The front and rear of a rotary mower deck are closed by steel aprons, 534 mm wide over the corners. In front of each apron we want a yielding edge that reaches lower than steel safely can, gives way to stones and tufts, and springs back.

Take the apron's row of three M6 bolts as the datum: one in the middle and one 252 mm to each side. The deck's top is 20 mm above that row, the blade's underside 85 mm below it and the apron's lower edge 93 mm below it. At the lowest cut the row is 105 mm above the ground. Sun, rain and frost are all part of its life, and 800 are used each year.

It has to bend thousands of times and stay outdoors, so I take 4 mm EPDM, which stands sun, ozone and frost. A flat piece like this is cut in one stroke on a steel-rule die; 800 a year pays for such a simple tool.

The flap is as wide as the apron, 534 mm. It reaches 100 mm below the bolts. That is 7 mm below the steel and 15 mm below the blade, and it still hangs 5 mm above level ground at the lowest cut, so it isn't dragged all day. Above the bolts it goes up 17 mm and ends 3 mm under the deck's top, which leaves plenty of rubber round the holes.

The three holes are 6.6 mm. The outer ones are 15 mm from the ends, so the corners can't peel away. The corners have a 5 mm radius, because a tear would start at a sharp one.

CAD program (CadQuery, mm):

```python
"""Flap. The origin is its middle bolt hole."""

import cadquery as cq

CLEAR = {3: 3.4, 4: 4.5, 6: 6.6, 8: 9, 10: 11}  # clearance holes, ISO 273 medium
SHEET = 3
FLAP_W, FLAP_H, FLAP_T, FLAP_BOLT_X, FLAP_BOLT_DOWN = 534, 117, 4, (-252, 0, 252), 20
FLAP_TOP, FLAP_R = FLAP_BOLT_DOWN - SHEET, 5

flap = (
    cq.Workplane("XY")
    .center(0, FLAP_TOP - FLAP_H / 2)
    .rect(FLAP_W, FLAP_H)
    .extrude(FLAP_T)
    .edges("|Z")
    .fillet(FLAP_R)
)
holes = (
    cq.Workplane("XY")
    .pushPoints([(x, 0) for x in FLAP_BOLT_X])
    .circle(CLEAR[6] / 2)
    .extrude(FLAP_T)
)

result = flap.cut(holes)
```
